Bearing for the turning hose joint of a suction pool cleaner. Datum: the flat top of the housing's neck.

- Neck: bore Ø45, top face out to Ø49.4.
- On top turns a pipe flange, Ø46.4 outside and Ø33.4 inside, pressed down by up to 51 N of suction. It turns slowly and seldom, but must turn easily.
- A screwed nut, bored Ø54.7 round this part, has a shoulder from Ø47.4 outward. It should clamp this part still and close the joint between neck and nut.
- A second pipe, Ø28, runs up the centre. Leave at least 200 mm² round it for water.
- No grease; chlorinated or salt water with fine sand.
- One per cleaner, 50,000 a year.

The load is small: 51 N on a ring from about 34 to 46 mm is under 0.1 MPa. What matters is low friction without grease and no attack by chlorine. HDPE gives both, and is soft enough for its clamped rim to act as a gasket. Acetal would slide as well, but chlorine eats it.

The disc is 2 mm thick and 50.2 mm across, so its rim reaches past the flange and under the nut's shoulder. Clamped there, it stays still and the flange turns on it.

A pilot ring below, 44.6 mm across and 2.5 mm deep, centres it in the neck with 0.2 mm of play all round; its lower edge is tapered so that it drops in. The 33.4 mm bore leaves 260 mm² round the central pipe.

It is a simple moulding, parted at the underside and gated at the rim.

CAD program (build123d, mm):

```python
"""Thrust washer. Bears the suction that pulls the outer pipe toward the body. Its pilot centres it in the neck, and the nut clamps its rim as a gasket."""

import math
from build123d import *

PLAY = 0.2
THREAD_ROOT_R = 25.1
NECK_BORE_R = 22.5
WASHER_BORE_R, WASHER_R, WASHER_THICK, WASHER_PILOT = 16.7, THREAD_ROOT_R, 2, 2.5


def sharp(points):
    return [(u, v, 0) for u, v in points]


def outline(corners, plane=Plane.XZ):
    """A sketch of straight sides and round corners."""
    points, arcs = [Vector(c[0], c[1]) for c in corners], []
    for k, (point, (_, _, radius)) in enumerate(zip(points, corners)):
        back, ahead = (points[k - 1] - point).normalized(), (points[(k + 1) % len(points)] - point).normalized()
        half = math.radians(back.get_angle(ahead)) / 2
        reach, rise = radius / math.tan(half), radius / math.sin(half) - radius
        arcs.append((point + back * reach, point + (back + ahead).normalized() * rise, point + ahead * reach) if radius else (point,))
    edges = []
    for arc, following in zip(arcs, arcs[1:] + arcs[:1]):
        edges += [Edge.make_three_point_arc(*arc)] if len(arc) == 3 else []
        edges.append(Edge.make_line(arc[-1], following[0]))
    return plane * Face(Wire(edges))


pilot_r = NECK_BORE_R - PLAY
pilot = [(pilot_r - 1.8, 0), (pilot_r - 1.7, -WASHER_PILOT), (pilot_r - 0.5, -WASHER_PILOT), (pilot_r - 0.05, 0.8 - WASHER_PILOT), (pilot_r, 0)]
top = [(WASHER_R - 0.05, WASHER_THICK), (WASHER_BORE_R + 0.4, WASHER_THICK), (WASHER_BORE_R + 0.05, WASHER_THICK - 0.3)]
with BuildPart() as washer:
    revolve(outline(sharp([(WASHER_BORE_R, 0), *pilot, (WASHER_R, 0), *top])), Axis.Z)

result = washer.part
```
